A roller brush turns at 250 rpm on a square aluminium tube, 25 mm outside and 21 mm inside. At one end we need a shaft that fits in the tube, runs in a bearing and takes the drive from a chain.

All distances are from the tube's end. Outward: a bearing with a 12 mm bore sits from 1 to 16 mm. A sprocket with a 12 mm bore, and a keyway for a 4 mm key 14 mm long, sits from 26.5 to 41.5 mm. The chain runs at 38.9 mm. Nothing may stand out beyond the sprocket. Inward: an M5 bolt crosses the tube at 11 mm.

Torque reaches 10 N m when the brush jams, and the chain then pulls sideways with 470 N. The place is wet all day. We build 200 a year.

The torque enters a square tube, so I give the shaft a square plug, which drives by its shape. It is 20.8 mm across, which leaves 0.1 mm a side for adhesive, and 50 mm long, for some 4,000 mm² of bond. Its long edges are rounded to 2 mm. A 5.2 mm cross hole at 11 mm takes the bolt, which clamps the joint should the bond fail.

The material is 304 stainless, because it runs wet and needs no coat under the bearing. The plug is milled, and the journal turned true to it, or the brush would wobble.

The journal is 11.98 mm and slides into both bores. It ends at 41.5 mm, flush with the sprocket. The chain pulls 30.4 mm beyond the bearing's middle: 467 × 30.4 / 169 = 84 MPa of bending. The torque passes the same section and adds 10,000 / 338 = 30 MPa of shear. Together they make √(84² + 3 × 30²) = 99 MPa, well under the steel's 205 or so. The keyseat, 4 mm wide and 2.5 deep, lies wholly under the sprocket, outside that section.

CAD program (build123d, mm):

```python
"""Driven stub shaft."""

from build123d import *

LEAD = 0.5  # lead-in chamfers
HEAD_X = (-620, 556)
HEAD_MID = sum(HEAD_X) / 2
BRUSH_TUBE_L = 1134
CROSS_BOLT = 11
STUB_PLUG = (20.8, 50)
STUB_D = 12
STUB_L, CROSS_HOLE = (20, 41.5), 5.2
DRIVE_T = 5
DRIVE_X = HEAD_X[1] + DRIVE_T
SPROCKET_X = DRIVE_X + 0.5
SPROCKET_L = 15
SMALL_KEY = (4, 14, 2.5)
HIGH = (Align.CENTER, Align.CENTER, Align.MAX)


def rounded(corners):
    """A face through corners (x, y) or (x, y, radius)."""
    with BuildSketch(mode=Mode.PRIVATE) as face:
        area = sum(a[0] * b[1] - a[1] * b[0] for a, b in zip(corners, corners[1:] + corners[:1]))
        Polygon(*[c[:2] for c in (corners if area > 0 else corners[::-1])], align=None)
        for x, y, r in (c for c in corners if len(c) == 3 and c[2]):
            fillet(face.vertices().sort_by_distance((x, y, 0))[0], r)
    return face.sketch


def spun(profile):
    """The half section (radius, z) of a turned piece, ready to revolve about z."""
    return Plane.XZ * rounded(profile)


def holes(points, d, plane=Plane.XY, depth=None):
    """Holes at points of a plane: right through, or so deep under it."""
    with Locations([Location(plane) * Pos(*p) for p in points]):
        if depth:
            Cylinder(d / 2, depth, align=HIGH, mode=Mode.SUBTRACT)
        else:
            Hole(d / 2)


def tube_plug(side):
    """The section of what fits into the square tube."""
    r = side / 2
    return rounded([(-r, -r, 2), (r, -r, 2), (r, r, 2), (-r, r, 2)])


def keyseat(z, d, width, length, depth):
    with BuildSketch(Plane.YZ.offset(d / 2 - depth), mode=Mode.PRIVATE) as seat:
        with Locations((0, z)):
            SlotOverall(length, width, rotation=90)
    return Solid.extrude(seat.sketch.face(), (width, 0, 0))


def journal_profile(length):
    r = STUB_D / 2 - 0.01
    return [(0, length), (r - LEAD, length), (r, length - LEAD), (r, 0), (0, 0)]


def stub(length):
    """A square plug, bonded in the brush tube and clamped by a cross bolt; z = 0 is the tube's end."""
    with BuildPart() as shaft:
        extrude(tube_plug(STUB_PLUG[0]), amount=-STUB_PLUG[1])
        chamfer(shaft.edges().group_by(Axis.Z)[0], LEAD)
        revolve(spun(journal_profile(length)))
        holes([(0, -CROSS_BOLT)], CROSS_HOLE, Plane.XZ)
    return shaft.part


STUB_KEY = SPROCKET_X + SPROCKET_L / 2 - 0.5 - HEAD_MID - BRUSH_TUBE_L / 2

with BuildPart() as shaft:
    add(stub(STUB_L[1]))
    add(keyseat(STUB_KEY, STUB_D, *SMALL_KEY), mode=Mode.SUBTRACT)

result = shaft.part
```
